- Front half of a small dancing robot's body: head, neck and trunk. For children from three; 200,000 a year.
- Datum: floor z 0, middle x 0, joint with the rear shell y 0, front is -y.
- Rear shell: same outline, a 68 mm ball centred at z 165 on a trunk 72 mm wide. Its lip stands 1.2 mm past the joint, 1 mm inside the outline. Six 2.3 mm screws from it reach y -6 at (x, z) ±17, 185; ±13, 134.5; ±29, 73.
- Visor, 45 x 23 mm, middle z 165, and two chest panes, z 102 to 128, all on wider flanges behind the wall. Screws at x 0: z 182.5 and 148; 118 and 100.
- Shoulders: 10 mm journals, axis y 0, z 116, half in each shell. A lug on each arm, 8 mm in radius, sweeps round the front of this axis from x 34.4 outward.
- Ear caps: 22.6 mm, held at the ball's sides.
- Legs: 5.8 mm thick about y -1, swinging sideways below z 59.

The joint is a plane and everything mates from behind or from the front, so the whole shell can be pulled from a mould along y. At 200,000 a year that means injection moulding, in ABS for its toughness, with a 2 mm wall.

Bosses of 4.8 mm with 1.8 mm pilots take the six screws. Round the edge a rebate 1.3 mm deep receives the rear lip and leaves 0.95 mm of wall outside it. Ribs thicken the sides at the shoulders. Each half bearing, cut for 10.2 mm, is about 1.7 mm long there; outside it lies the pocket for the arm's lug.

The chest windows' edges are rounded by 0.3 mm, because their top edges would otherwise run out to nothing. The brow and chin lines are 0.4 mm deep along y; square to the wall they start about 0.36 and 0.3 mm deep and grow shallow toward the joint, for the same reason. The leg notches' edges lean 4 degrees, since the mould's halves shut on each other there.

CAD program (CadQuery, mm):

```python
"""Front shell."""

import math
import cadquery as cq

WALL = 2  # head and trunk
DRAFT = 0.7
SHUT_OFF = 4  # degrees that a notch's edge leans, where the mould's halves shut on each other
ROOT_R = 0.6  # round the visor window's inner edge; the room for the chest panes' roots has 0.2 more
LINE = 0.4  # depth of a panel line
LAP = 1.2  # the seam's lip
PILOT_D = 1.8
BOSS_D = 4.8
HEAD_R, HEAD_Z = 34, 165
NECK = [(22.3, 122), (22.3, 128.5), (21.3, 133), (21, 141)]  # radius, z
VISOR_HALF, VISOR_TOP, VISOR_BOTTOM, VISOR_BOW, VISOR_CORNER = 22.7, 177, 153.5, 3, 4.5
VISOR_SCREWS, VISOR_SEAT = [(0, 182.5), (0, 148)], -21.5
CREST, CREST_RISE = [(9, 183.5, 5.5), (9, 202)], 1.1
STRIPE, STRIPE_RISE = [(12.3, 189, 1), (17, 187.8, 1), (17, 200), (12.3, 200)], 0.5
BROW = [(16.5, 179.6), (20, 182), (23.2, 180.4), (26, 178.5), (28.7, 175.5), (31, 172)]
CHIN = [(0, 143), (12, 144), (21, 147), (29.5, 154.5)]
MOUTH = [(150, 25.5, 3), (145.8, 14, 1.4)]  # z, length, height
JAW, JAW_HALF = [(19.5, 136.2), (22.4, 136.9), (24.6, 140.2), (23.5, 142), (19.5, 142)], 17  # radius, z
HEAD_DOT, NECK_DOT = (14.3, 184), (4.8, 133)
EAR_R = 11.3
EAR_DROOP = 5
KEY_W, KEY_REACH = 2.6, 13  # the ear's key in the seam
TRUNK = [(39.5, 4, 8, 3, 2.2), (40.5, 9, 14, 7, 2.2), (43, 15.5, 19, 11.5, 2.2), (47.5, 22.5, 23, 16.5, 2.4), (53.5, 28.7, 25.7, 20, 2.6),
         (60, 33, 27.3, 22.5, 2.8), (67, 35, 28.1, 24, 3), (75, 35.2, 28.3, 24.5, 3), (82, 33.6, 28.2, 24.5, 3), (88, 31.7, 27.7, 24.5, 3),
         (94, 31, 27.3, 24.5, 3), (100, 32, 27.5, 24.5, 3), (106, 34.4, 28, 24.5, 3), (113, 35.8, 28.2, 24.5, 3), (120, 35.8, 27.5, 24, 3),
         (125, 34.3, 25.8, 22.8, 3), (128.3, 30, 23.4, 19.5, 2.8), (130.2, 23, 19, 15, 2.5), (131, 16, 14, 11, 2.2)]
CHEST = [(2.1, 127, 2.5), (25, 127.8, 8), (31.5, 117, 9), (22, 106.5, 20), (10, 102, 10), (2.1, 102.6, 5.5)]
CHEST_EDGE_R = 0.3  # round the windows, whose top edges would else run out to nothing
CHEST_FLANGE = [(7, 96, 4), (22.5, 103, 10), (30.5, 112, 2), (25, 122.8)]
CHEST_SCREWS, CHEST_SEAT = [(0, 118), (0, 100)], -20.5
RIB_LINE = [(0, 95.3), (10, 96), (20, 98.5), (26, 102)]
BELLY_LINE = [(0, 74.4), (6.2, 75.3), (12, 78.2), (16.4, 82.5), (20, 87.5), (23.3, 93), (27, 98)]
BELT_TOP = [(0, 69.5), (5.8, 71.6), (12, 76), (21, 81.2), (30, 84)]
BELT_BOTTOM = [(0, 67.2), (5.9, 69.3), (12.5, 73.9), (21.3, 79.1), (30, 81.9)]
HIP_PAD, HIP_PAD_RISE = [(31.3, 82.5, 2.5), (31.3, 60, 3), (40, 63), (40, 84)], 1.4
BUTTON_AT, BUTTON_TURN = (23.6, -24.8, 67.5), (8, 25)  # degrees down and outward
BUTTON = [(0, -1.5), (8, -1.5), (6, 0.7), (4.9, 0.8), (3.6, 2.1), (0, 2.3)]
GUARD = [(0, 62.8), (4, 63.5), (8, 66), (12, 59), (9.7, 56.8), (13.7, 51.5), (9, 46.5)]
GUARD_PLATE = [(0, 61.8), (3.7, 62.4), (7, 64), (4.3, 46, 1.5)]
GUARD_SLITS = [(57.5, 7), (52.5, 5.5)]  # z, length
SHELL_SCREWS = [(17, 185, 18.5), (13, 134.5, 14), (29, 73, 18)]  # x, z, depth of the front boss's hole plus 1.5
LEG_SLOT = (11, 59.1)  # x of its inner end and z of its outer end
SHOULDER_Z, SHOULDER_X, CRADLE_X = 116, 36.5, 32.4
JOURNAL_D = 10
PLAY = 0.2
LIFT = (-45, 195)
STOP_R, STOP_X, STOP_ARC = 8, 34.4, (240, 300)  # the arm's lug, half on each half, which runs in a pocket of the shells; degrees from +y toward +z
LEG_Y = -1
STRUT_T = 5.8


def front(y=0):
    return cq.Plane((0, y, 0), (1, 0, 0), (0, -1, 0))


def both(half):
    """A whole outline from its +x half."""
    return [*half, *((-p[0], *p[1:]) for p in reversed(half) if p[0])]


def flipped(points):
    return [(-p[0], *p[1:]) for p in reversed(points)]


def figure(*outlines):
    """Polygons, with a radius at each corner that names one."""
    faces = []
    for points in outlines:
        face = cq.Face.makeFromWires(cq.Wire.makePolygon([cq.Vector(p[0], p[1], 0) for p in points], close=True))
        for x, y, radius in (p for p in points if len(p) > 2):
            corner = min(face.Vertices(), key=lambda v: (v.Center() - cq.Vector(x, y, 0)).Length)
            face = face.fillet2D(radius, [corner])
        faces.append(face)
    return faces


def oblong(x0, x1, y0, y1):
    return figure([(x0, y0), (x1, y0), (x1, y1), (x0, y1)])


def slots(rows):
    """Round-ended slots: height of the middle, length, width."""
    return [cq.Face.makeFromWires(cq.Workplane("XY").moveTo(0, y).slot2D(length, width).val()) for y, length, width in rows]


def grown(faces, by):
    return [cq.Face.makeFromWires(face.outerWire().offset2D(by)[0]) for face in faces]


def band(lower, upper):
    """The strip between two smooth, symmetric curves."""
    lower, upper = [[cq.Vector(x, z, 0) for x, z in flipped(half)[:-1] + half] for half in (lower, upper)]
    outline = cq.Wire.assembleEdges([
        cq.Edge.makeSpline(lower),
        cq.Edge.makeLine(lower[-1], upper[-1]),
        cq.Edge.makeSpline(upper),
        cq.Edge.makeLine(upper[0], lower[0]),
    ])
    return [cq.Face.makeFromWires(outline)]


def raised(points, by=0.8):
    return [(x, z + by) for x, z in points]


def prism(faces, plane, length, taper=0):
    """Faces drawn out from their plane, narrowing by the taper."""
    solids = [cq.Solid.extrudeLinear(face, cq.Vector(0, 0, length), taper) for face in faces]
    return cq.Compound.makeCompound(solids).moved(cq.Location(plane))


def turned(profile, plane):
    """A (radius, height) profile revolved about the plane's normal."""
    sketch_plane = cq.Plane(plane.origin, plane.xDir, plane.yDir * -1)
    return cq.Workplane(sketch_plane).polyline(profile).close().revolve(360, (0, 0, 0), (0, 1, 0)).val()


def peg(d, root, tip, draft=0):
    """A pin that is d across at its tip and thickens toward its root."""
    root, tip = cq.Vector(root), cq.Vector(tip)
    way = tip - root
    if draft:
        pin = cq.Solid.makeCone(d / 2 + way.Length * math.tan(math.radians(draft)), d / 2, way.Length, root, way)
    else:
        pin = cq.Solid.makeCylinder(d / 2, way.Length, root, way)
    return pin.rotate(root, tip, 37)


def pegs(d, places, root, tip, draft=0):
    """Such pins along y, at (x, z)."""
    return [peg(d, (x, root, z), (x, tip, z), draft) for x, z, *_ in places]


def pilot(mouth, floor):
    """The hole that a tapping screw cuts its thread in, narrowing by half a degree."""
    way = cq.Vector(floor) - cq.Vector(mouth)
    return peg(PILOT_D + 0.05 - 2 * way.Length * math.tan(math.radians(0.5)), cq.Vector(mouth) - way.normalized() * 0.5, floor, 0.5)


def pilots(places, mouth, floor):
    """Such holes along y, at (x, z)."""
    return [pilot((x, mouth, z), (x, floor, z)) for x, z, *_ in places]


def brick(x0, x1, y0, y1, z0, z1):
    return cq.Solid.makeBox(x1 - x0, y1 - y0, z1 - z0, cq.Vector(x0, y0, z0))


def ball(radius, middle, seam, axis):
    sphere = cq.Solid.makeSphere(radius, angleDegrees1=-90, angleDegrees2=90)
    return sphere.moved(cq.Location(cq.Plane(middle, seam, axis)))


def sector(radius, start, end, x0, x1, z=0):
    """Part of a cylinder along x, between two angles from +y toward +z."""
    plane = cq.Plane((min(x0, x1), 0, z), (0, *polar(1, start)), (1, 0, 0))
    return cq.Solid.makeCylinder(radius, abs(x1 - x0), angleDegrees=end - start).moved(cq.Location(plane))


def group(shapes):
    """Several solids on one stack, to add or to cut together."""
    return cq.Workplane("XY").newObject(shapes)


def edges_on(part, *solids):
    """The part's edges that lie on the surface of each of the solids."""
    skins = [cq.Compound.makeCompound(solid.Shells()) for solid in solids]

    def on_all(edge):
        middle = cq.Vertex.makeVertex(*edge.positionAt(0.5).toTuple())
        return all(skin.distance(middle) < 0.01 for skin in skins)

    return part.edges().filter(on_all)


def squircle(left, right, ahead, behind, fullness, z=0):
    """A level section between an ellipse and an oblong, with its seam at the back."""
    points = []
    for step in range(3, 35):
        c, s = math.cos(math.pi * step / 16), math.sin(math.pi * step / 16)
        r = (abs(c) ** fullness + abs(s) ** fullness) ** (-1 / fullness)
        points.append(cq.Vector(r * c * (right if c > 0 else left), r * s * (behind if s > 0 else ahead), z))
    return cq.Wire.assembleEdges([cq.Edge.makeSpline(points, periodic=True, parameters=list(range(33)))])


def flowing(rows, grow=0):
    """A smooth solid through level sections (z, to -x, to +x, ahead, behind, fullness), grown square to its surface."""
    sections = []
    for k, (z, *sizes, fullness) in enumerate(rows):
        below, above = rows[max(k - 1, 0)], rows[min(k + 1, len(rows) - 1)]
        leans = [math.atan2(below[i] - above[i], above[0] - below[0]) for i in range(1, 5)]
        rise = grow * math.sin(sum(leans) / 4)
        sections.append(squircle(*(size + (grow - rise * math.sin(lean)) / math.cos(lean) for size, lean in zip(sizes, leans)), fullness, z + rise))
    return cq.Solid.makeLoft(sections)


def polar(radius, degrees):
    return radius * math.cos(math.radians(degrees)), radius * math.sin(math.radians(degrees))


def trunk(grow=0):
    return flowing([(z, half, half, ahead, behind, n) for z, half, ahead, behind, n in TRUNK], grow)


def helmet(grow=0):
    return ball(HEAD_R + grow, (0, 0, HEAD_Z), (0, 1, 0), (1, 0, 0))


def neck(grow=0):
    return turned([(0, NECK[0][1]), *((r + grow, z) for r, z in NECK), (0, NECK[-1][1])], cq.Plane((0, 0, 0), (0.8, 0.6, 0), (0, 0, 1)))


def body(grow=0):
    return cq.Workplane(obj=trunk(grow)).union(group([neck(grow), helmet(grow)]))


def seam(grow, y0, y1):
    """The body's outline at the seam, drawn out along y."""
    cross_section = cq.Face.makePlane(600, 600, cq.Vector(0, 0, 0), cq.Vector(0, 1, 0))
    outline = body(grow).val().intersect(cross_section).Faces()[0]
    return cq.Solid.extrudeLinear(outline.translate(cq.Vector(0, y0, 0)), cq.Vector(0, y1 - y0, 0))


def ahead(faces, y=-10):
    return prism(faces, front(y), 30)


def ear_plane(side):
    out, down = polar(1, EAR_DROOP)
    return cq.Plane((0, 0, HEAD_Z), (-down, 0, -side * out), (side * out, 0, -down))


def seam_openings():
    """Where ears, shoulder collars, the arms' lugs and the struts pass between the shells."""
    ears = [shape.moved(cq.Location(ear_plane(s))) for s in (1, -1) for shape in (peg(2 * (EAR_R + 0.15), (0, 0, 27), (0, 0, 36)),
            brick(-KEY_REACH - 0.15, KEY_REACH + 0.15, -KEY_W / 2 - 0.1, KEY_W / 2 + 0.1, 27.5, 35))]
    collars = [peg(JOURNAL_D + PLAY, (s * 30, 0, SHOULDER_Z), (s * 39, 0, SHOULDER_Z)) for s in (1, -1)]
    floor = STOP_X - 0.4
    between = prism(figure(both([(floor + 0.12, -9), (floor, 0), (floor + 0.12, 9)])), cq.Plane((0, 0, SHOULDER_Z - 9), (1, 0, 0), (0, 0, 1)), 18)
    stops = [sector(STOP_R + 0.25, STOP_ARC[0] - LIFT[1], STOP_ARC[1] - LIFT[0], s * 33, s * 38.5, SHOULDER_Z).cut(between) for s in (1, -1)]
    legs = [prism(oblong(s * LEG_SLOT[0], s * 35, 37.5, LEG_SLOT[1]), front(), STRUT_T / 2 + 0.3 - LEG_Y, SHUT_OFF) for s in (1, -1)]
    return ears + collars + stops + legs


def shell_screws():
    return [(s * x, z, depth) for x, z, depth in SHELL_SCREWS for s in (1, -1)]


def half_body():
    """The solid front half, with crest, hip pads and shoulder bosses."""
    boss = [(0, 29), (9.6, 29), (9.6, SHOULDER_X - 0.05), (0, SHOULDER_X + 0.05)]
    return (
        body()
        .union(helmet(CREST_RISE).intersect(prism(figure(both(CREST)), front(1), 34, 2)))
        .union(trunk(HIP_PAD_RISE).intersect(prism(figure(HIP_PAD, flipped(HIP_PAD)), front(1), 30, 1)))
        .union(group([turned(boss, cq.Plane((0, 0, SHOULDER_Z), (0, 1, 0), (s, 0, 0))) for s in (1, -1)]))
        .cut(brick(-60, 60, 0, 60, 20, 220))
    )


def cradles():
    """Ribs that thicken the side walls where the shoulder collars run."""
    return [prism(oblong(s * (CRADLE_X - 0.15), s * 40, SHOULDER_Z - 9.5, SHOULDER_Z + 9.5), front(-20), -20, 0.5) for s in (1, -1)]


def visor_outline():
    top, bottom = VISOR_TOP - VISOR_BOW, VISOR_BOTTOM + VISOR_BOW
    outline = (
        cq.Workplane("XY")
        .moveTo(-VISOR_HALF, top)
        .threePointArc((0, VISOR_TOP), (VISOR_HALF, top))
        .lineTo(VISOR_HALF, bottom)
        .threePointArc((0, VISOR_BOTTOM), (-VISOR_HALF, bottom))
        .close()
    )
    face = cq.Face.makeFromWires(outline.wires().val())
    return [face.fillet2D(VISOR_CORNER, face.Vertices())]


def chest_outline(grow=0):
    windows = figure(CHEST, flipped(CHEST))
    return grown(windows, grow) if grow else windows


def chest_windows(grow=0):
    return prism(chest_outline(grow), front(-12), 20, 0.6)


def flanged(panes, gap, radius):
    """The chest panes on their flange, which lies so far behind the shell's wall, with their roots rounded."""
    back = trunk(-WALL - gap)
    flange = back.intersect(prism(figure(both(CHEST_FLANGE)), front(-14), 20, DRAFT))
    part = cq.Workplane(obj=flange).union(panes)
    return edges_on(part, panes, back).fillet(radius)


def button_plane(side):
    down, out = map(math.radians, BUTTON_TURN)
    return cq.Plane(
        (side * BUTTON_AT[0], *BUTTON_AT[1:]),
        (-math.cos(out), -side * math.sin(out), 0),
        (side * math.sin(out) * math.cos(down), -math.cos(out) * math.cos(down), -math.sin(down)),
    )


def make_front_shell():
    room = body(-WALL).cut(group(pegs(BOSS_D, shell_screws(), -30, 0, 0.5) + cradles() + pegs(BOSS_D, VISOR_SCREWS, -33, VISOR_SEAT, 0.5)))

    jaw = turned(JAW, cq.Plane((0, 0, 0), (1, 0, 0), (0, 0, 1)))
    slits = ahead(slots([(z, length, 1) for z, length in GUARD_SLITS])).cut(trunk(1.2))
    part = (
        half_body()
        .union(helmet(STRIPE_RISE).intersect(prism(figure(STRIPE, flipped(STRIPE)), front(), 30, 0.5)))
        .union(jaw.intersect(prism(oblong(-JAW_HALF, JAW_HALF, 130, 145), front(-5), 25, 5)))
        .union(trunk(0.6).intersect(ahead(band(BELT_BOTTOM, BELT_TOP))))
        .union(trunk(0.9).intersect(ahead(figure(both(GUARD)))))
        .union(trunk(1.6).intersect(ahead(figure(both(GUARD_PLATE)))).cut(slits))
        .union(group([turned(BUTTON, button_plane(s)) for s in (1, -1)]))
    )

    brow = flipped(BROW) + BROW
    lines = [figure(brow + raised(brow)[::-1]), band(CHIN, raised(CHIN)), slots(MOUTH)]
    floors = [helmet().translate(cq.Vector(0, LINE, 0))] * 2 + [helmet(-2 * LINE)]  # brow and chin lines grow shallow toward the seam, and so leave no thin lip
    part = part.cut(group([ahead(line, -5).cut(floor) for line, floor in zip(lines, floors)]))
    part = part.cut(group([ahead(band(line, raised(line, by))).cut(trunk(-LINE)) for line, by in ((RIB_LINE, 0.8), (BELLY_LINE, 1.1))]))

    dot = cq.Vector(HEAD_DOT[0], -math.sqrt(HEAD_R ** 2 - HEAD_DOT[0] ** 2 - (HEAD_DOT[1] - HEAD_Z) ** 2), HEAD_DOT[1] - HEAD_Z) * (1 - 2.3 / HEAD_R)
    part = part.union(group([ball(3, (s * dot.x, dot.y, HEAD_Z + dot.z), (0, 1, 0), (0, 0, 1)) for s in (1, -1)]))
    part = part.cut(group([ball(2.1, (s * NECK_DOT[0], -22.3, NECK_DOT[1] + 0.5), (0, 0, -1), (1, 0, 0)) for s in (1, -1)]))

    part = part.cut(room)
    lap = seam(-WALL / 2 + 0.05, 1, -LAP - 0.1)
    part = part.cut(lap.cut(*pegs(BOSS_D + 2, shell_screws(), -5, 5), brick(-40, 40, -5, 5, SHOULDER_Z - 9.7, SHOULDER_Z + 9.7)))

    visor = ahead(visor_outline())
    part = edges_on(part.cut(visor), visor, helmet(-WALL)).fillet(ROOT_R)

    windows = chest_windows()
    part = edges_on(part.cut(windows), windows, trunk()).fillet(CHEST_EDGE_R)
    part = part.cut(flanged(chest_windows(-0.04), 0.1, ROOT_R + 0.2))  # room for the panes' roots
    part = part.union(group([boss.intersect(trunk(-WALL / 2)).cut(chest_windows(0.02)) for boss in pegs(BOSS_D, CHEST_SCREWS, -30, CHEST_SEAT, 0.5)]))

    return (
        part.cut(group(seam_openings()))
        .cut(group([pilot((x, 0, z), (x, 1.5 - depth, z)) for x, z, depth in shell_screws()]))
        .cut(group(pilots(VISOR_SCREWS, VISOR_SEAT, VISOR_SEAT - 5.6) + pilots(CHEST_SCREWS, CHEST_SEAT, CHEST_SEAT - 5.6)))
    )


result = make_front_shell()
```
